Design the plate that covers the slot of a film holder's dark slide and also locates the holder in the camera. There's one on each side, so 40,000 a year. x runs outward from the picture window's end to the holder's end at 25.6; heights are from the rail seats the plate lies on.

The rails are 101.6 mm over their outsides and 89 mm apart inside. The camera seats on the rails at height 1.5, and nothing but the locating rib may stand above that. The rib needs its holding flank at x = 5.6, facing outward, and must stand 0.5 to 1.2 mm above the seat. It resists the pull on a slide, up to 10 N. Four flush 1.4 mm rivets with 2.5 mm, 90 degree heads go through at x = 8 and 22.9, 47.9 mm each side of the middle. Under the plate is a 0.5 mm felt lining, x = 1.5 to 23.6. Slides 88.6 mm wide enter from the outer end and mustn't catch its edge.

Plate, rib and lead-in all run straight across, so this is an extruded 6063-T6 profile, sawn to 100.6 mm. That keeps its ends 0.5 mm inside the rails. A folded sheet couldn't give the rib a steep flank.

The plate is 1.2 mm thick and lies 0.3 mm below the camera's seat, so only the rails set the focus. The rib rises to 2.2 mm, 0.7 mm above the seat. Its outward flank at x = 5.6 is square, to hold against a slide's pull; the other side slopes over 1 mm so the holder slides in. Its top edges are rounded to 0.4 mm, which leaves 0.3 mm of square flank above the seat.

Underneath, a ramp drops 0.4 mm over the last 2 mm and leads a slide's tip past the end of the felt. It would foul the rails, so it is cut back to 88.6 mm wide. The four 1.5 mm holes are countersunk to 2.6 mm, which leaves 0.65 mm of plate below each cone. Then it is tumbled and painted.

The part in CadQuery (millimetres):

```python
"""Trap cover."""

import cadquery as cq

LENGTH = 143.4
RIB_X, RIB_W, RIB_H, RIB_RAMP = 123.4, 1.5, 1.0, 1.0  # RIB_X: the flank that the camera catches
WINDOW_X1 = 117.8
PLAY = 0.2
SLIDE_SPAN = 89
HEAD_L = LENGTH - WINDOW_X1
TRAP_W = SLIDE_SPAN - 2 * PLAY
RAMP_L, RAMP_H, RAMP_LAND = 2, 0.4, 0.5  # under the cover's edge: leads the slide's tip past the liner's end
COVER_W, COVER_T, COVER_EDGE_R, RIB_R = 100.6, 1.2, 0.8, 0.4
FLANK, RIB_TOP = RIB_X - WINDOW_X1, COVER_T + RIB_H
RIVET_D, COVER_RIVET_HEAD = 1.4, 2.5
RIVET_HOLE, RIVET_SUNK = RIVET_D + 0.1, 0.05
COVER_SINK = COVER_RIVET_HEAD + 2 * RIVET_SUNK
COVER_RIVET_XS, COVER_RIVET_Y = (8, 22.9), 47.9  # x from the window's end
COVER_RIVETS = [(x, side * COVER_RIVET_Y) for x in COVER_RIVET_XS for side in (-1, 1)]

cover = (
    cq.Workplane("XZ")
    .polyline([(0, 0), (HEAD_L, 0), (HEAD_L, COVER_T), (FLANK, COVER_T), (FLANK, RIB_TOP), (FLANK - RIB_W, RIB_TOP),
               (FLANK - RIB_W - RIB_RAMP, COVER_T), (0, COVER_T)])
    .close()
    .extrude(COVER_W / 2, both=True)
)
cover = cover.faces(">X").edges(">Z").fillet(COVER_EDGE_R)
cover = cover.edges("|Y and >Z").fillet(RIB_R)

# the ramp, between the rails
ramp = (
    cq.Workplane("XZ", origin=(HEAD_L - RAMP_L, 0, 0))
    .polyline([(0, 0), (0, -RAMP_H), (RAMP_LAND, -RAMP_H), (RAMP_L, 0)])
    .close()
    .extrude(TRAP_W / 2, both=True)
)
cover = cover.union(ramp)

cover = (
    cover.copyWorkplane(cq.Workplane("XY", origin=(0, 0, COVER_T)))
    .pushPoints(COVER_RIVETS)
    .cskHole(RIVET_HOLE, COVER_SINK, 90)
)

result = cover
```
